This pin joins a hydraulic cylinder's eye to the two lever plates of a log grapple's jaw.

Along its axis, from the outer face of a steel plate, 6 mm thick, that locks it:
- locking plate 0 to 6 mm, hole 25.15 mm, permanently joined to the pin;
- lever plates 6 to 12 mm and 86 to 92 mm, with bosses reaching inward from each, bored 25 mm;
- cylinder eye 36.5 to 61.5 mm, with a hardened 25 mm bush.

The cylinder pushes with 39.3 kN at most, but holds up to 41.2 kN before its valve yields when the jaw is pried open. The eye swings about 60 degrees under load. The bush needs daily grease, and the far end is the one a grease gun reaches. The pin is drawn out towards the locking plate. It lives in rain and mud. A year's output takes 1,000.

Bending rules this pin. Taking it as held only at the lever plates, 80 mm apart, the moment is 41.2 kN x (80/4 - 25/8) = 695 Nm. On 24.85 mm that is 461 MPa, of about 750 for 42CrMo4. The bosses shorten the real span, so this is on the safe side.

It is turned, then induction hardened where the eye runs, and ground. The steel is preheated before the locking plate is welded on, or it could crack; zinc plating follows, then a bake at about 190 °C within four hours, as hydrogen from the plating could crack the hardened skin. A 30 mm head with a coned face lies outside that plate, and a small round relief under it gives the grinding wheel room to run out.

The shank is 95 mm long, 3 mm beyond the far lever, with a 1 mm chamfer to find the bores. A nipple screws into that end. A 5 mm hole leads from it to a 3 mm cross hole at 49 mm, the middle of the eye.

CAD program (CadQuery, mm):

```python
"""Cylinder pin."""

import math
import cadquery as cq

PLATE = 6
EDGE = 0.5
LEAD = 1
DRILL_POINT = 0.3  # of a 118 degree drill, in diameters
GREASE = 6
GREASE_CORE = 5
LEVER_GAP = 74
NECKING_R = 1  # round grinding relief under the head
DIMPLE_D = 2
PIN_D = 24.85
PIN_L = 95
PIN_HEAD_D, PIN_CROWN_D, PIN_HEAD_H = 30, 19, 6
GREASE_WAY = 3
GREASE_DEEP = 50
GREASE_TAPPED = 9
LEVER_Y = LEVER_GAP / 2 + PLATE  # outer face


def section(*points):
    """The half section of a turned piece, through points (diameter, z)."""
    return cq.Workplane("XZ").polyline([(d / 2, z) for d, z in points]).close()


def grease_way(mouth, deep):
    """The section of a hole that is drilled down from z = mouth and tapped for a nipple."""
    floor, tapped = mouth - deep, mouth - GREASE_TAPPED
    return section(
        (0, floor - DRILL_POINT * GREASE_CORE),
        (GREASE_CORE, floor),
        (GREASE_CORE, tapped),
        (GREASE, tapped),
        (GREASE, mouth - EDGE * math.sqrt(3)),
        (GREASE + 2 * EDGE, mouth),
        (0, mouth),
    )


pin = (
    cq.Workplane("XZ")
    .moveTo(0, -PIN_HEAD_H)
    .lineTo(PIN_CROWN_D / 2, -PIN_HEAD_H)
    .lineTo(PIN_HEAD_D / 2, -LEAD)
    .lineTo(PIN_HEAD_D / 2, 0)
    .lineTo(PIN_D / 2, 0)
    .threePointArc((PIN_D / 2 - NECKING_R, NECKING_R), (PIN_D / 2, 2 * NECKING_R))
    .lineTo(PIN_D / 2, PIN_L)
    .lineTo(0, PIN_L)
    .close()
    .revolve(360, (0, 0, 0), (0, 1, 0))
    .faces(">Z")
    .edges()
    .chamfer(LEAD)
)
dimple = section((0, -PIN_HEAD_H), (DIMPLE_D, -PIN_HEAD_H), (0, DIMPLE_D / 2 - PIN_HEAD_H))
pin = pin.cut(dimple.revolve(360, (0, 0, 0), (0, 1, 0)))
pin = pin.cut(grease_way(PIN_L, GREASE_DEEP).revolve(360, (0, 0, 0), (0, 1, 0)))

# grease comes out on the neutral axis at half stroke
outlet = cq.Workplane("YZ", origin=(0, 0, PLATE + LEVER_Y)).circle(GREASE_WAY / 2).extrude(PIN_D)
result = pin.cut(outlet)
```
